The driver of a work platform steadies himself beside the joystick, and this is the left one of his two grips, seen from the machine's front; 200 are made a year. It stands on a flat plate 104 mm wide and 180 mm long, whose top centre is the datum, and its two ends meet the other grip on the middle line, 80 mm ahead and 80 mm behind, clear of two bolt heads between them. The joystick's knob is 115 mm ahead of the datum and 216 mm up, and swings 88 mm to either side; the grip must take a 500 N pull in any direction, with wet gloves, outdoors.

One bent tube makes grip, legs and feet without a joint in the hand's way. It is 16 × 2 mm S355, thin enough for a glove to close round.

- The feet run outward across the plate, which gives each a 52 mm weld line, and on to 100 mm from the middle. The tube's inner side is then at 92 mm, outside the knob's swing.
- The legs rise 150 mm and lean 45 mm forward, which brings the grip up beside the joystick. The hand on the knob sets their height: with 175 mm, only 17 mm would be left between knob and tube at full swing, to the side and a little back, and a gloved finger needs about 25 mm. With 150 mm there are 36 mm at the knob's ball and 28 mm at its stem. The other grip needs the same height, which is asked of its designer.
- All four bends have a 40 mm centre-line radius, 2.5 times the tube's diameter, so one tool makes them.

A sideways pull at the middle of the grip gives 500 × 150 / 2 = 37.5 N m in each leg. With a section modulus of 275 mm³ that is 136 MPa, a factor of 2.6. The worst pull is sideways at the front end, where the front leg takes most of it. If it took all, 500 × 150 = 75 N m would give 273 MPa, a factor of 1.3 against yield.

The tube is coated after it is welded to the plate.

The part in CadQuery (millimetres):

```python
"""Left handhold. The origin is midway between the feet, level with their centre lines and 8 mm above the datum on the plate; -y is ahead."""

import cadquery as cq

HOOD_TUBE = (16, 2)
HANDLE_HALF = 100
HANDLE_DEEP = 160
HANDLE_H = 150  # leaves room for a gloved hand on the joystick's knob
HANDLE_RAKE = 45
HANDLE_R = 40


def handhold_path(side):
    x, half = side * HANDLE_HALF, HANDLE_DEEP / 2
    return (0, -half, 0), (x, -half, 0), (x, -half - HANDLE_RAKE, HANDLE_H), (x, half - HANDLE_RAKE, HANDLE_H), (x, half, 0), (0, half, 0)


size = HOOD_TUBE
points = handhold_path(-1)
radius = HANDLE_R

path = cq.Wire.makePolygon([cq.Vector(*p) for p in points]).fillet(radius)

result = (
    cq.Workplane("ZY", origin=points[0])
    .circle(size[0] / 2)
    .circle(size[0] / 2 - size[1])
    .sweep(cq.Workplane(obj=path))
)
```
